Someone will put a foot on the robot's thin steel lid, right beside its round table. A stiffener under each corner there must carry that foot to the frame.

Datum: the table's axis; x across, y lengthwise.
- A cross rib under the lid, 20 mm high, has its near face at y 283 and ends at x 272. The stiffener is joined to it.
- At the side, a seat on the frame spans x 260 to 275 and y 137 to 167. Its top is 20 mm below the lid's underside.
- A rubber seal under the lid reaches 280 mm from the axis. Stay clear of it.
- Nothing may pass x 275.
- Load: 1,000 N down, anywhere along it.
- The lid's glue must only be pressed, never pulled.
- The same piece should fit all four corners.
- 1,200 needed a year.

The shortest way past the round table is straight across the corner, at 45°. The piece is a 20 × 20 mm square tube with a 1.5 mm wall, sawn from S235 stock and welded to the rib. Its height fills the 20 mm between seat and lid, so a foot presses the glue and the load goes down into the seat and the rib.

Its middle line passes 296 mm from the axis. The near face is then at 286 mm, 6 mm outside the seal. From the rib's face to x 272 that line is 193 mm long. Both ends are mitred at 45°: one lies flat on the rib, the other ends square with the rib's tip, on the seat. The two mitres mirror each other, so one piece turned over or round serves every corner.

As a beam on two supports it sees 1,000 × 193/4 = 48 N m. With a section modulus of about 580 mm³ that is 83 MPa, not much over a third of the steel's yield.

The part in OpenSCAD (millimetres):

```openscad
// Cover brace. Square tube, mitred at both ends; its short side is at +y.

$fn = 96;
eps = 0.01;

OPENING_W = 552;
// a foot's 1000 N on the flat deck goes through rib and braces to seats on the rails
RIB_W = 30;
RIB_H = 20;
RIB_WALL = 1.5;
RIB_L = OPENING_W - 8;
RIB_Y = 298;
BRACE_R = 296;  // a brace crosses each corner beside the table at 45 degrees, this far from the axis
BRACE_L = sqrt(2) * (RIB_L / 2 + RIB_Y - RIB_W / 2) - 2 * BRACE_R;

module rounded_rectangle(width, height, r) {
    offset(r = r)
        square([width - 2 * r, height - 2 * r], center = true);
}

// Along x, about its middle.
module rib_tube(width, length) {
    rotate([90, 0, 90])
        linear_extrude(height = length, center = true)
            difference() {
                rounded_rectangle(width, RIB_H, 2 * RIB_WALL);
                rounded_rectangle(width - 2 * RIB_WALL, RIB_H - 2 * RIB_WALL, RIB_WALL);
            }
}

// The room between the two 45 degree mitres.
module mitres() {
    y = RIB_H / 2 + eps;
    linear_extrude(height = RIB_H + 2 * eps, center = true)
        polygon([
            [-BRACE_L / 2 - y, -y],
            [BRACE_L / 2 + y, -y],
            [BRACE_L / 2 - y, y],
            [-BRACE_L / 2 + y, y]
        ]);
}

intersection() {
    rib_tube(RIB_H, BRACE_L + 2 * RIB_H);
    mitres();
}
```
